On each wheel axle of our robot, a belt pulley and a 6204 bearing are clamped in one stack by an M8 screw in the axle's end. Design the piece that fills the 6 mm between them and passes on the clamping force, about 15 kN.

Take the pulley's end face as z = 0. The pulley is aluminium, 60 mm across, with a 25 mm bore and a keyway that reaches 15.8 mm from the axis. The axle is 20 mm thick here; its step up to 25 lies 1 mm inside the pulley. The bearing starts at z = -6. Its inner ring is 28.6 mm across and turns with the axle, while its seal and outer ring stand still in a 47 mm bore. The place is greasy and sometimes damp. Twenty a year.

The two ends want different diameters. Toward the pulley the collar must reach well past the 25 mm bore; toward the bearing it may touch only the inner ring. So it is stepped: 32 mm across for the first 3 mm, then 27 mm, which stays inside the ring's 28.6 and clear of the seal.

At the pulley, about 250 mm² remain in contact after the edge chamfer and the keyway. With 15 kN that is 60 MPa, which the aluminium bears. The thin end sees under 100 MPa on the bearing ring. C45 takes that without settling, so the clamp stays tight.

It is turned and bored to 20.2 mm, an easy slide over the axle, then parted off and faced to length so that the two ends are parallel. Zinc plating keeps rust away.

The part in build123d (millimetres):

```python
"""Thrust collar."""

from build123d import *

SPACER_D = 32
SPACER_EDGE = 0.4
COLLAR_T = 6
COLLAR_BORE = 20.2
CAP_D = 27


def turned(points, rounds=()):
    """Half section (radius, z) of a round piece; rounds: (corner, radius)."""
    with BuildSketch() as half:
        Polygon(*points, align=None)
        for corner, radius in rounds:
            fillet(half.vertices().sort_by_distance((*points[corner], 0))[0], radius)
    return Plane.XZ * half.sketch


def stepped(steps, lead=0.8):
    """Outline (radius, z) of a shaft from steps of (diameter, from, to); every outer corner has a lead-in."""
    points = []
    for k, (diameter, start, end) in enumerate(steps):
        r = diameter / 2
        rise = r - steps[k - 1][0] / 2 if k else r
        points += [(r - lead, start), (r, start + lead)] if rise > lead else [(r, start + lead * (rise > 0))]
        points += [(r, end - lead), (r - lead, end)] if k == len(steps) - 1 or steps[k + 1][0] < diameter else [(r, end)]
    return points


COLLAR_LINE = stepped([(CAP_D, -COLLAR_T, -COLLAR_T / 2), (SPACER_D, -COLLAR_T / 2, 0)], SPACER_EDGE)

# Between the pulley and the inner bearing's inner ring
with BuildPart() as collar:
    revolve(turned([*COLLAR_LINE, (COLLAR_BORE / 2, 0), (COLLAR_BORE / 2, -COLLAR_T)]), axis=Axis.Z)

result = collar.part
```
